Inside the oven of a DNA analyzer, sixteen fine glass capillaries run from a wide row of tips to a narrow detector. Guides on the oven's rear wall keep them in order on the way.

- Guide sixteen capillaries, 0.34 mm outside, as eight pairs. They cross the guide at right angles, 13.1 and 14.9 mm in front of the wall.
- Bring the pairs to 2.2 mm pitch: the tips are spread over 63 mm, the detector's row over 5.4 mm.
- Let a user lay the capillaries in and lift them out from the front, by hand.
- Mount in a slot 10.2 × 3 mm, cut through the 3.04 mm aluminium wall.
- The closed oven door leaves 34 mm in front of the wall.
- The capillaries carry up to 20 kV inside; the wall is earthed.
- Air at 18 to 65 °C.
- Two per instrument, 800 a year.

A flat comb does this job without moving parts. I mill it with a 0.8 mm cutter from 1 mm polycarbonate sheet, which insulates and keeps its shape at 65 °C. A laser would char the edges, and char conducts.

Eight slots at 2.2 mm pitch open toward the user. Each is 1 mm wide, about three times a capillary's diameter, so a pair drops in without being pinched. The slots are 7 mm deep, and their floors lie 12 mm from the wall. Both capillaries of a pair therefore sit well inside the slot, held off the earthed metal.

The teeth between slots are 1.2 mm wide and the outer ones 1.8 mm, in a plate 20 mm wide that stands 19 mm out. That leaves 15 mm to the closed door.

A tab 10 mm wide and 3 mm long enters the wall's slot and is glued there. It is 1 mm thick in a slot of 3 mm, so it is laid flat against the long side that the capillaries pass first on their way from the tips, and gap-filling epoxy takes up the other 2 mm. It ends just short of the wall's rear face, and the wider shoulders on each side set the comb's depth.

The part in FreeCAD (millimetres):

```python
"""Comb. It stays on the oven's wall, and the capillaries are laid into it in pairs"""

import FreeCAD as App
import Part
from FreeCAD import Vector

comb = Part.makeBox(19, 20, 1, Vector(-19, -10, -0.5))
comb = comb.fuse(Part.makeBox(3, 10, 1, Vector(0, -5, -0.5))).removeSplitter()

slots = [Part.makeBox(8, 1, 2, Vector(-20, (i - 3.5) * 2.2 - 0.5, -1)) for i in range(8)]
comb = comb.cut(slots).removeSplitter()

result = comb
Part.show(result)
```
